We need 200,000 pins a year for the folding arms of a small drone. The pin is axle and fastener at once: the arm's knuckle turns on it, by hand, up to 168 degrees, and it holds the knuckle to a fixed aluminium seat.

Depths are in mm from the knuckle's mouth, into the knuckle.

- Knuckle: greased plastic bore of 3.28. The pin's head bears at depth 9.2, in a recess 5.5 wide and 0.8 deep. At the front arms the hull lies 0.4 beyond the knuckle's end.
- Seat: its face is at depth -0.08, which gives the knuckle its end play. A spigot on that face stands in the knuckle's mouth, which is wider than the bore, up to depth 1.7. Down through spigot and seat go a 3.25 pocket with its floor at depth 0.5, a relief 2.55 wide down to depth 0.05, then an M2.5 x 0.45 thread through to depth -2.1. Nothing may stand out behind it.
- A spring pushes knuckle and seat apart with 26 N, rising to 38 N as the arm turns.
- A hard landing pulls the pin with 170 N.
- Tightening must not clamp the knuckle, and folding must not loosen the pin.

A pin that is tightened hard yet leaves the knuckle free is a shoulder screw. The shoulder stops on the pocket's floor, so its length, and not the tightening, sets the play: 9.2 - 0.5 = 8.7 mm. At 3.2 mm across it has 0.08 mm in the bore.

The end beyond the shoulder is 2.6 mm long and flush with the seat's back. Its first 0.45 mm is a neck 2.2 mm across, too wide for the seat's thread, and stands in the relief; the other 2.15 mm is thread. Its root, 1.95 mm across, has 3 mm², so 170 N makes 57 MPa. Class 10.9 is far more than that; it is chosen for a hard running surface. Thread locker keeps the pin from turning out as the arm folds.

At 200,000 a year, 23MnB4 wire is cold-headed, the thread rolled, the piece hardened and zinc-plated 4 µm thick. Turning would cut away most of a 5.2 mm bar.

The head is 5.2 mm wide, which the recess takes, and 1 mm high, so it stands 0.2 mm out of the knuckle; the 0.4 mm to the hull allows that. Its 2 mm hexagon socket is 0.9 mm deep.

CAD program (CadQuery, mm):

```python
"""Hinge pin. Z = 0 is the underside of its head, at depth 9.2 from the knuckle's mouth; the thread points to -Z."""

import math

import cadquery as cq

PIN_D = 3.2
PIN_HEAD = 9.2
PIN_SEAT = 0.5
HINGE_PIN = (5.2, 1, PIN_D, PIN_HEAD - PIN_SEAT, 2.5, 0.45, 2.6, 2)
SOCKET_DEPTH = 0.9


def shoulder_profile(sizes, thread):
    head, high, shoulder, long, d, pitch, reach, _ = sizes
    neck = (d - 0.65 * pitch) / 2
    tip = [(neck, -long), (neck, -long - pitch + 0.1), (thread / 2, -long - pitch), (thread / 2, -long - reach + 0.2), (neck - 0.1, -long - reach)]
    return [(0, high), (head / 2 - 0.2, high), (head / 2, high - 0.2), (head / 2, 0), (shoulder / 2, 0), (shoulder / 2, -long), *tip, (0, -long - reach)]


sizes = HINGE_PIN

screw = (
    cq.Workplane("XZ")
    .polyline(shoulder_profile(sizes, sizes[4]))
    .close()
    .revolve(360, (0, 0), (0, 1))
)
socket = (
    cq.Workplane("XY", origin=(0, 0, sizes[1]))
    .polygon(6, sizes[7] / math.cos(math.pi / 6))
    .extrude(-SOCKET_DEPTH)
)

result = screw.cut(socket)
```
